The saddle joins a measuring machine's moving bridge to its guide. Datum: guide rail's axis x = 0, blocks' top z = 0, x toward the machine's middle.

Below: two ball blocks, 34 wide, at y = −98 and 132, each with M4 threads 5 deep on 26 × 26.

On top:
- Two steel girders, 100 wide, centred at y = −93 and 127, ending at x = 20. M5 threads at x = 43, ±28 from each centre. 6 mm pins at (65, −115) and (65, 149).
- The drive's link: M4 at (2, 133) and (2, 149). It lies flat over part of a block.
- A read head's plate: M3 at (12, −4) and (28, −4).

At each end, y = −143 and 177, a bellows plate takes M4 at x = 19 and 31, z = 6. A fixed rubber buffer, 20 across, meets each end face at x = 0, z = 6 and stops the bridge there with up to 700 N.

Beside the plate, the drive's nut, link and screw heads reach in to x = −24. The drive's two fixed end plates, which the saddle runs past, reach in to x = −21. Under drive, up to 280 N down in all, and 90 N sideways per block. A stop on a buffer also turns the bridge, whose mass lies about 335 mm inward of the rail: 700 × 335 / 230, or about 1000 N sideways per block. The saddle travels, so keep it light. 200 a year.

Everything bolts to one flat piece, so the saddle is a plate milled from 6061-T6. At 99 × 320 × 12 mm it weighs about 1.0 kg; steel would weigh 3 kg, and the drive has to speed it up.

Its outer edge at x = −19 covers the blocks and stays 5 mm from the drive's screw heads and 2 mm from its end plates. The inner edge at x = 80 gives the girders 60 mm of seat and room for screws and pins.

The block screws are sunk in 8 mm counterbores 4.5 mm deep, so their 4 mm heads lie below the surface and the drive's link can lie flat over them. That leaves 7.5 mm of plate, and an M4 × 12 screw reaches 4.5 mm into the block's 5 mm thread. The 12 mm edge also takes the bellows' M4 threads at mid-thickness. A buffer covers about 225 mm² of it, so 700 N press it with 3 N/mm². In such a stop a block's four screws, tightened to 3 kN each, hold 4 × 3000 × 0.15 = 1800 N by friction, against 1000 N sideways.

Top and holes are milled first, then the blocks' seat is faced. The pin holes are 0.02 mm under size, so the pins stay in the saddle.

The part in CadQuery (millimetres):

```python
"""Left saddle."""

import cadquery as cq

BLOCK_PITCH = 26
SLIDE_T, BLOCK_SINK = 12, 4.5
Y_RAIL_X = 335
Y_BLOCK_HALF = 115
RAIL_TO_SHAFT = 48
FLEXURE_SCREWS = [(50, -48), (50, -64)]
SCALE_X = 36
HEAD_BEHIND = 62
HEAD_FIXINGS = [(24, -27), (40, -27)]  # of the read head's plate, clear of the roof of the drive's housing
SADDLE_X, SADDLE_Y = (255, 354), (-143, 177)
SADDLE_MID = sum(SADDLE_Y) / 2
Y_NUT_Y, BELLOWS_SCREW_XS = 85, (304, 316)
GIRDER_W = 100
GIRDER_YS = (SADDLE_Y[0] + GIRDER_W / 2, SADDLE_Y[1] - GIRDER_W / 2)
GIRDER_SCREW_X, GIRDER_SCREW_Y, GIRDER_PIN = 292, 28, (270, 22)
PITCH = {3: 0.5, 4: 0.7, 5: 0.8, 6: 1, 8: 1.25, 10: 1.5, 12: 1.75}
CLEAR = {3: 3.4, 4: 4.5, 5: 5.5, 6: 6.6, 10: 11}
LEAD_IN = 0.5
PRESS = 0.02  # a dowel's tight hole is so much under size
BOTH = (-1, 1)


def corners(width, depth, x=0, y=0):
    return [(x + i * width / 2, y + j * depth / 2) for i in BOTH for j in BOTH]


def blind_threads(body, points, y, s, d, depth):
    """Tapped holes in the end face at y, whose core runs on for three pitches."""
    end = cq.Workplane("XZ", origin=(0, y, SLIDE_T / 2)).pushPoints(points)
    thread = end.circle(d / 2).extrude(s * depth)
    core = end.circle(round(d - PITCH[d], 1) / 2).extrude(s * (depth + 3 * PITCH[d]))
    return body.cut(thread).cut(core)


Y_SHAFT_X = Y_RAIL_X + RAIL_TO_SHAFT
SADDLE_PINS = [(GIRDER_PIN[0], y + s * GIRDER_PIN[1]) for y, s in zip(GIRDER_YS, BOTH)]


def make_left_saddle():
    """From the middle of the rail, on the blocks."""
    def at(points):
        return [(Y_RAIL_X - x, y) for x, y in points]

    blocks = [SADDLE_MID + s * Y_BLOCK_HALF for s in BOTH]
    sunk = [p for y in blocks for p in corners(BLOCK_PITCH, BLOCK_PITCH, Y_RAIL_X, y)]
    girder_screws = [(GIRDER_SCREW_X, y + s * GIRDER_SCREW_Y) for y in GIRDER_YS for s in BOTH]
    flexure_screws = [(Y_SHAFT_X - x, Y_NUT_Y - z) for x, z in FLEXURE_SCREWS]
    head_fixings = [(Y_SHAFT_X - SCALE_X - x, Y_NUT_Y - HEAD_BEHIND + y) for x, y in HEAD_FIXINGS]
    pin_d = 6 - PRESS

    plate = (
        cq.Workplane("XY")
        .box(SADDLE_X[1] - SADDLE_X[0], SADDLE_Y[1] - SADDLE_Y[0], SLIDE_T, centered=False)
        .translate((Y_RAIL_X - SADDLE_X[1], SADDLE_Y[0], 0))
        .edges("|Z").fillet(2)
        .faces(">Z").workplane(origin=(0, 0, SLIDE_T)).tag("top")
        .pushPoints(at(sunk)).cboreHole(CLEAR[4], 8, BLOCK_SINK)
        .workplaneFromTagged("top").pushPoints(at(girder_screws)).hole(CLEAR[5])
        .workplaneFromTagged("top").pushPoints(at(SADDLE_PINS)).cskHole(pin_d, pin_d + 2 * LEAD_IN, 90)
        .workplaneFromTagged("top").pushPoints(at(flexure_screws)).hole(4)
        .workplaneFromTagged("top").pushPoints(at(head_fixings)).hole(3)
    )
    for y, s in zip(SADDLE_Y, BOTH):
        plate = blind_threads(plate, [(Y_RAIL_X - x, 0) for x in BELLOWS_SCREW_XS], y, s, 4, 8)
    return plate


result = make_left_saddle()
```
